Ten a year, two per satellite: the first section of a folding antenna boom that carries crossed dipoles.

Measure along the boom from the centre of the elbow that holds it. The elbow's socket is 50.2 mm in bore and its floor is at 36 mm. The next section is a 45 mm tube that starts at 700 mm and needs 60 mm of overlap inside this one. Both joints are glued.

Dipole tubes of 10 mm cross the boom at 190 and 550 mm. At each place there are two, 7 mm before and after the station, at 45 and 135 degrees round the axis. They must not touch metal; insulating collars outside hold them.

At launch the boom rests in a saddle at 370 mm, and the elbow end pulls sideways with 220 N.

A plain tube does this job: 6061-T6, 50 mm outside, sawn to 724 mm and cross-drilled. It runs from the socket's floor at 36 mm to 760 mm.

The next section sets the wall. At 2.4 mm the bore is 45.2 mm, so the 45 mm tube slides in with 0.1 mm of glue all round and no separate joint piece.

The dipole holes are 12 mm, which leaves 1 mm of air round each 10 mm tube. The two at a station are 14 mm apart along the boom, so the tubes pass each other with 4 mm between them.

Launch bends the boom most at the saddle: 220 N × 0.37 m = 81 N m. Even if that acted at a drilled section, whose modulus is about 2,770 mm³, the stress would be 29 MPa. That leaves room for the stress peak at a hole's edge.

The model, in OpenSCAD:

```openscad
// Root boom.

$fn = 96;

BALL_SEAT = 36;
BOOM_D = 50;
BOOM_END = 760;
BOOM_WALL = 2.4;
BOOM_HOLE = 12;
BAYS = [190, 550];  // station
DIPOLE_STAGGER = 7;
DIPOLE_WAYS = [[-DIPOLE_STAGGER, 45], [DIPOLE_STAGGER, 135]];  // along the boom, angle round it

eps = 0.01;

module tube(d, wall, length) {
    difference() {
        cylinder(d = d, h = length);
        translate([0, 0, -eps])
            cylinder(d = d - 2 * wall, h = length + 2 * eps);
    }
}

module cross_holes(d, r, station) {
    for (way = DIPOLE_WAYS)
        translate([0, 0, station + way[0]])
            rotate([0, 90, way[1]])
                cylinder(d = d, h = 2 * r, center = true);
}

difference() {
    translate([0, 0, BALL_SEAT])
        tube(BOOM_D, BOOM_WALL, BOOM_END - BALL_SEAT);
    for (station = BAYS)
        cross_holes(BOOM_HOLE, BOOM_D, station);
}
```
